- Front of an incubator's console, over mains units; it covers a hood 667 x 120 mm and stands out at most 70 mm. 3,000 a year.
- Datum: centre of its back, z to the user.
- Flat 1.2 mm steel header behind; four 4.2 x 38 tapping screws from behind at (±312, ±38).
- Control film 291 x 72, glued on a flat seat.
- Board 280 x 66 with its face 11.9 behind that seat; 2.9 x 9.5 screws through 1.6 mm at (-101, ±18), (-56, -22), (12, -22), (54, 20), (131, 0).
- Keys 18 x 12.5 at (-121.5, 0), (-80.5, 0), (34.5, 0); 18.5 x 11.5 at (-34, -21), (-11.5, -21), upright at (34.5, ±18).
- Displays 79.5 x 14 at (-23, 0), 39.5 x 19 at (97.5, ±13.5).
- Lamps at x -50, -32, -14, 4, y 17, and at (70, ±13.5); three alarm lamps round (-121.5, 17).
- Wiped with ethanol.

A bowed face, a flat seat and ten screw bosses in one piece call for moulding, and 3,000 a year can carry the tool. The mains units behind it ask for a flame-retardant grade, so it is ABS V0.

The shell is 3 mm thick, 668 x 120 mm, with 1° of draft. Its face is bowed to R3300 and stands out 62 mm in the middle.

The film's seat is a pocket with 0.3 mm of room all round. Its flanks slope at 30°, so it releases from the tool and is easy to wipe. The openings for keys, lamps and displays go through its floor.

Six bosses end 11.9 mm behind the seat and set the board's distance, on which the keys' feel depends.

The four long bosses reach back to the header. Their holes are wide for the first 23 mm and narrow after that, so the 38 mm screws cut thread only over the last 13 mm. Two shallow grooves run across the face.

The model, in FreeCAD:

```python
"""Fascia."""

import math

import FreeCAD as App
import Part
from FreeCAD import Vector

CONSOLE_W = 668
CONSOLE_H = 120
FASCIA_CROWN = 62
FASCIA_R = 3300
WALL = 3
OVERLAY_W = 291
OVERLAY_H = 72
RECESS_Z = 56
EMBOSS = 1
GROOVE_Y = 22
SQUARE_KEYS, SQUARE_KEY = [(-121.5, 0), (-80.5, 0), (34.5, 0)], (18, 12.5)
ARROW_KEYS, ARROW_KEY = [((-34, -21), 180), ((-11.5, -21), 0), ((34.5, 18), 90), ((34.5, -18), 270)], (18.5, 11.5)
KEYS = SQUARE_KEYS + [spot for spot, _ in ARROW_KEYS]
KEY_SIZES = 3 * [SQUARE_KEY] + [ARROW_KEY[::-1] if angle % 180 else ARROW_KEY for _, angle in ARROW_KEYS]
MESSAGE_AT, MESSAGE, READOUTS, READOUT = (-23, 0), (78.5, 13), [(97.5, 13.5), (97.5, -13.5)], (38.5, 18)
LAMPS = [(-50 + 18 * k, 17) for k in range(4)] + [(70, y) for _, y in READOUTS]
ALARMS = [(SQUARE_KEYS[0][0] + 5.5 * k, 17) for k in (-1, 0, 1)]
KEY_STEM, KEY_PRELOAD = 13, 0.1  # the stems lift the film's keys so far
DISPLAY_Z = RECESS_Z + EMBOSS + KEY_PRELOAD - KEY_STEM
DISPLAY_SCREWS = [(-101, 18), (-101, -18), (-56, -22), (12, -22), (54, 20), (131, 0)]
FASCIA_SCREWS = [(x, y) for x in (-312, 312) for y in (-38, 38)]


def lying(shape, spots):
    return [shape.translated(Vector(x, y, 0)) for x, y in spots]


def holes(z, diameter, spots, reach=5):
    return [Part.makeCylinder(diameter / 2, 2 * reach, Vector(x, y, z - reach)) for x, y in spots]


def turned(*points):
    """A round piece from its half section, as (radius, z)."""
    section = [Vector(r, 0, z) for r, z in points]
    face = Part.Face(Part.makePolygon(section + section[:1]))
    return face.revolve(Vector(0, 0, 0), Vector(0, 0, 1), 360)


def outline(width, height, radius, z):
    """A rectangle with rounded corners."""
    x, y = width / 2 - radius, height / 2 - radius
    corners = [
        Part.makeCircle(radius, Vector(cx, cy, z), Vector(0, 0, 1), angle, angle + 90)
        for cx, cy, angle in ((x, y, 0), (-x, y, 90), (-x, -y, 180), (x, -y, 270))
    ]
    edges = []
    for arc, following in zip(corners, corners[1:] + corners[:1]):
        edges += [arc, Part.makeLine(arc.Vertexes[-1].Point, following.Vertexes[0].Point)]
    return Part.Wire(edges)


def slab(width, height, radius, z0, z1, draft=0):
    base = outline(width, height, radius, z0)
    if not draft:
        return Part.Face(base).extrude(Vector(0, 0, z1 - z0))
    grow = -(z1 - z0) * math.tan(math.radians(draft))
    top = outline(width + 2 * grow, height + 2 * grow, radius + grow, z1)
    return Part.makeLoft([base, top], True, True)


def slot(width, height, z0, z1):
    x, r = (width - height) / 2, height / 2
    wire = Part.Wire([
        Part.makeLine(Vector(-x, -r, z0), Vector(x, -r, z0)),
        Part.Arc(Vector(x, -r, z0), Vector(x + r, 0, z0), Vector(x, r, z0)).toShape(),
        Part.makeLine(Vector(x, r, z0), Vector(-x, r, z0)),
        Part.Arc(Vector(-x, r, z0), Vector(-x - r, 0, z0), Vector(-x, -r, z0)).toShape(),
    ])
    return Part.Face(wire).extrude(Vector(0, 0, z1 - z0))


def bowed(width, height, corner, z0, crown, radius):
    """A drafted slab whose top is bowed across its width."""
    length = height + 10
    bow = Part.makeCylinder(radius, length, Vector(0, -length / 2, crown - radius), Vector(0, 1, 0))
    return slab(width, height, corner, z0, crown + 2, 1).common(bow)


def display_windows(grow, z0, z1):
    windows = []
    for (wide, high), spots in ((MESSAGE, [MESSAGE_AT]), (READOUT, READOUTS)):
        windows += lying(slab(wide + 2 * grow, high + 2 * grow, 1, z0, z1), spots)
    return windows


floor = RECESS_Z - WALL
fascia = bowed(CONSOLE_W, CONSOLE_H, 3, 0, FASCIA_CROWN, FASCIA_R)
top = max(fascia.Faces, key=lambda face: face.CenterOfMass.z)
fascia = fascia.makeFillet(2, top.Edges)
fascia = fascia.cut(bowed(CONSOLE_W - 2 * WALL, CONSOLE_H - 2 * WALL, 2, 0, FASCIA_CROWN - WALL, FASCIA_R - WALL))

posts = []
for spots, z, diameter in ((DISPLAY_SCREWS, DISPLAY_Z, 6), (FASCIA_SCREWS, 0, 8.4)):
    height = RECESS_Z - z
    posts += lying(Part.makeCone(diameter / 2, diameter / 2 + height / 100, height, Vector(0, 0, z)), spots)
pad = slab(OVERLAY_W + 4, OVERLAY_H + 4, 2, floor, FASCIA_CROWN, -30).multiFuse(posts)
pad = pad.common(bowed(CONSOLE_W, CONSOLE_H, 3, 0, FASCIA_CROWN - 1.5, FASCIA_R))
fascia = fascia.fuse(pad).removeSplitter()

fascia = fascia.cut(slab(OVERLAY_W + 0.6, OVERLAY_H + 0.6, 0.6, RECESS_Z, FASCIA_CROWN + 1, -30))

for groove_y in (-GROOVE_Y, GROOVE_Y):
    section = [
        Vector(0, groove_y + y, FASCIA_CROWN + z)
        for y, z in ((-0.4, -0.9), (0.4, -0.9), (1.6, 0.5), (-1.6, 0.5), (-0.4, -0.9))
    ]
    groove = Part.Face(Part.makePolygon(section))
    fascia = fascia.cut(groove.revolve(Vector(0, 0, FASCIA_CROWN - FASCIA_R), Vector(0, 1, 0), 360))

openings = display_windows(1, floor, RECESS_Z)
for spot, (wide, high) in zip(KEYS, KEY_SIZES):
    openings += lying(slab(wide + 0.8, high + 0.8, 0.5, floor, RECESS_Z), [spot])
openings += lying(slot(8, 5, floor, RECESS_Z), LAMPS)
openings += lying(slab(18, 10, 2, floor, RECESS_Z), [ALARMS[1]])
fascia = fascia.cut(openings)

fascia = fascia.cut(holes(DISPLAY_Z, 2.3, DISPLAY_SCREWS, floor - DISPLAY_Z))
screw = turned((0, 0), (2.7, 0), (2.4, 23), (1.75, 24), (1.6, 43), (0, 43))
fascia = fascia.cut(lying(screw, FASCIA_SCREWS))

result = fascia
Part.show(result)
```
